A circuit board on top of a camera gimbal needs protection from fingers, dust and cut grass. It is 43 × 31 × 1, its corners rounded by 3, and lies on four M2 pillars, 10 high, on a 36 × 23 pattern. Use the centre of that pattern, on the base plate's top face, as datum, x forward.

Plugs and a tied cable loom on top of the board need 5 mm. One plug goes in under the board from the rear, on the centreline, up to 11 wide. The board warms up a little and should have some air.

Round about: rubber dampers, 10.4 across, stick up at (±27, ±23.5) and sway with the plate; 25 mm above the plate the room ends, under a nose plate that is taken off before the cover. The cover comes off for service with the same key as the pillars' other screws. Keep it light, as it rides on the dampers. We make 300 a year.

A light box with a few openings, 300 times a year, is a job for PA12 powder printing; the shape needs no mould.

Outside it is 47 × 35 × 17.6, and its top lies 18 above the plate. With 1.5 mm walls that leaves 0.5 mm all round the board and 5.5 mm above it. The upright corners have a 5 mm radius and keep nearly 4 mm away from the dampers.

Four bosses, 5.4 across, come down from the roof and end 11 mm above the plate, right on the board. Long M2 screws pass through boss and board into the pillars, so the four screws that hold the cover also hold the board. If the rim met the plate just as the bosses meet the board, a print with bosses 0.2 mm short would leave the board loose. So the rim ends 0.4 mm above the plate, and the bosses land first. The slit under it is far narrower than the air slot.

At the rear an opening 12 wide, which reaches 10.3 above the plate, lets the plug in below the board. A plug of the full 11 mm would have no play in an opening of 11; here it has 0.5 mm on each side. At the front a slot of 9 × 3 lets air through. The top edge is rounded by 2.5 mm.

The model, in CadQuery:

```python
"""Gimbal cover."""

import cadquery as cq

CLEAR = {1.6: 1.9, 2: 2.3, 2.5: 2.8, 3: 3.3}  # clearance holes
COVER_SIZE = (47, 35, 18)  # height from the plate
SMALL_BOARD_T = 1
GIMBAL_PITCH = (36, 23)
GIMBAL_STANDOFF = 10

x, y, h = COVER_SIZE[0] / 2, COVER_SIZE[1] / 2, COVER_SIZE[2]
board = GIMBAL_STANDOFF + SMALL_BOARD_T

cavity = (
    cq.Workplane("XY")
    .box(2 * x - 3, 2 * y - 3, h - 1.5, centered=(True, True, False))
    .edges("|Z")
    .fillet(3.5)
)
bosses = (
    cq.Workplane("XY", origin=(0, 0, board))
    .rarray(*GIMBAL_PITCH, 2, 2)
    .circle(5.4 / 2)
    .extrude(h - 1 - board)
)
bores = (
    cq.Workplane("XY", origin=(0, 0, board))
    .rarray(*GIMBAL_PITCH, 2, 2)
    .circle(CLEAR[2] / 2)
    .extrude(h - board)
)
plug = cq.Workplane("XY", origin=(-x - 1, 0, 0)).box(
    3, 12, GIMBAL_STANDOFF + 0.3, centered=(False, True, False)
)
vent = (
    cq.Workplane("YZ", origin=(x - 2, 0, 5.5))
    .rect(9, 3)
    .extrude(2)
    .edges("|X")
    .fillet(1.2)
)

cover = (
    cq.Workplane("XY", origin=(0, 0, 0.4))  # the rim stays off the plate, so that the bosses land first
    .box(2 * x, 2 * y, h - 0.4, centered=(True, True, False))
    .edges("|Z")
    .fillet(5)
    .faces(">Z")
    .edges()
    .fillet(2.5)
    .cut(cavity)
    .union(bosses)
    .cut(bores)
    .cut(plug)  # for the plug
    .cut(vent)  # vent
)

result = cover
```
